Three glass pushers hang on the front of an aluminium bridge beam, and the plate behind each also ties the beam's front wall across a joint, where one lies there. From the joint and the beam's underside, the pusher's M20 pivot screw (27 mm of thread) sits 100 mm left and 45 up, its air cylinder takes M5 screws 20 mm right, 75 up and 300 right, 135 up, and a sensor takes two M5 at 300 and 340 left, 75 up. The beam's 10 mm thick wall can be tapped 25 and 97 mm up, covers leave 770 mm of length free, glass presses the pusher with up to 900 N at 134 mm below its pivot (the bridge's whole push, as a skew sheet meets one pusher first), and 60 plates are made a year.

One plate does both jobs, so the joint needs no separate splice in front. It is 6061, 740 x 140 x 20 mm, and leaves 15 mm to the cover at each end.

The thickness comes from the pivot. Twenty millimetres gives M20 eight turns of thread, which resist the 900 N x 134 mm = 121 N m that tilts the screw. Even if the thread alone took it, its sides would bear 6 x 121 000 / (20 x 20²) = 91 MPa at most, well under the 240 MPa at which 6061-T6 yields. The last 7 mm of the screw run on into a clearance hole in the beam.

Eight M6 screws hold the plate in two rows, four on each side of the joint. Their heads lie in 6.5 mm counterbores, clear of the moving pusher. Screws alone could slip in their holes, so a 10 mm dowel stands 220 mm to each side. Those two holes are reamed through plate and beam together, because holes made apart would not match over 440 mm.

The plate is milled and tapped before that reaming.

The part in CadQuery (millimetres):

```python
"""Pusher plate. Also the front fishplate over a seam of the beam.

Its origin is in the middle of its back, in line with the joint and 75 above the beam's underside.
The heights below count from the floor, with that underside at 1015.
"""

from itertools import product as pairs
import cadquery as cq

CLEARANCE = {3: 3.4, 4: 4.5, 5: 5.5, 6: 6.6, 8: 9, 10: 11, 12: 13.5, 16: 17.5, 20: 22, 24: 26}
COUNTERBORE = {5: 10, 6: 11, 8: 15}


def row(count, step, middle=0):
    return [middle + (k - (count - 1) / 2) * step for k in range(count)]


DOWEL_D = 10
NEAR_ROWS_Z = (1040, 1112)
PUSHER_PLATE, PUSHER_Z = (740, 20, 140), 1090
PUSHER_SCREWS, PUSHER_DOWELS = list(pairs((-355, -60, 60, 355), NEAR_ROWS_Z)), list(pairs(row(2, 440), NEAR_ROWS_Z[1:]))
CRANK_X = -100
CRANK_Z = 1060
CRANK_ARM = 60
SHOULDER_THREAD = (20, 27)
PUSHER_RAM_Z, PUSHER_RAM_SCREWS = CRANK_Z + CRANK_ARM, [(20, -30), (300, 30)]
SENSOR_X, SENSOR_SCREWS = -320, row(2, 40)


def front(places):
    return [(x, z - PUSHER_Z) for x, z in places]


length, thickness, height = PUSHER_PLATE
plate = (
    cq.Workplane("XZ")
    .rect(length, height)
    .extrude(thickness)
    .edges("|Y")
    .fillet(10)
    .copyWorkplane(cq.Workplane("XZ", origin=(0, -thickness, 0)))
    .pushPoints(front(PUSHER_SCREWS))
    .cboreHole(CLEARANCE[6], COUNTERBORE[6], 6.5)
    .pushPoints(front([(CRANK_X, CRANK_Z)]))
    .hole(SHOULDER_THREAD[0])
    .pushPoints(front(PUSHER_DOWELS))
    .hole(DOWEL_D)
    .pushPoints(front([(x, PUSHER_RAM_Z + z) for x, z in PUSHER_RAM_SCREWS] + [(SENSOR_X + x, PUSHER_Z) for x in SENSOR_SCREWS]))
    .hole(5)
)

result = plate
```
